Where the top levelling link meets a robot's wrist, it pulls off centre, so the pivot's two taper roller bearings are set apart. Design the piece that holds their inner rings at that distance.

The pin is Ø40.025. The inner rings' facing ends must stand 40 mm apart, and each end face is flat from Ø43, where the 1.5 mm rounding of the bore's edge ends, out to Ø59. Around them the housing is bored Ø80 and filled with grease. The stack is clamped endwise with about 20 kN and does not turn on the pin. If the ends are out of parallel, the rings tilt and the bearings wear. The piece is laid in by hand on the first bearing, the second bearing follows, and the pin, whose tip has a 1 mm chamfer, is then pressed through all three. We build 600 robots a year, with one such pivot each.

This is a column between two rings, so a plain sleeve does it, 40 mm long. The bore is Ø40.2: 0.17 mm over the pin, so the pin passes it freely, where it has to be pressed through the bearing rings. Until then nothing centres the sleeve, so it is set true to the rings' bores by eye, within the 1 mm that the pin's chamfer picks up.

The outside is the free choice. At Ø52 the ends stay well inside the rings' Ø59, and grease can pass around the sleeve. The wall is then 5.9 mm and the section about 850 mm², so 20 kN makes only 23 MPa. Between the rings' rounding and the sleeve's chamfer the ends bear from Ø43 to Ø51, about 590 mm², at 34 MPa. Thinner would carry the load too, but this gives the ends a good width to stand on.

I turn it from C45 tube, which leaves little to bore out. Both ends are then ground, parallel within 0.01 mm: across Ø51 that tilts a ring by about 0.01°, and taper roller bearings bear a few hundredths. Small chamfers on the outer edges keep burrs off the rings. Nothing rubs on it, so it needs no hardening, only oil against rust until it is in the grease.

CAD program (CadQuery, mm):

```python
"""Horn spacer."""

import cadquery as cq

PIVOT_BEARING_BORE = 40  # 30208
HORN_SPREAD = 40  # the top link pulls beside the wrist's horn, whose bearings stand apart to take that moment

bore = PIVOT_BEARING_BORE + 0.2
outside = 52
edge = 0.5

result = (
    cq.Workplane("XY")
    .circle(outside / 2)
    .extrude(HORN_SPREAD)
    .edges("%CIRCLE")
    .chamfer(edge)
    .faces(">Z")
    .workplane()
    .hole(bore)
)
```
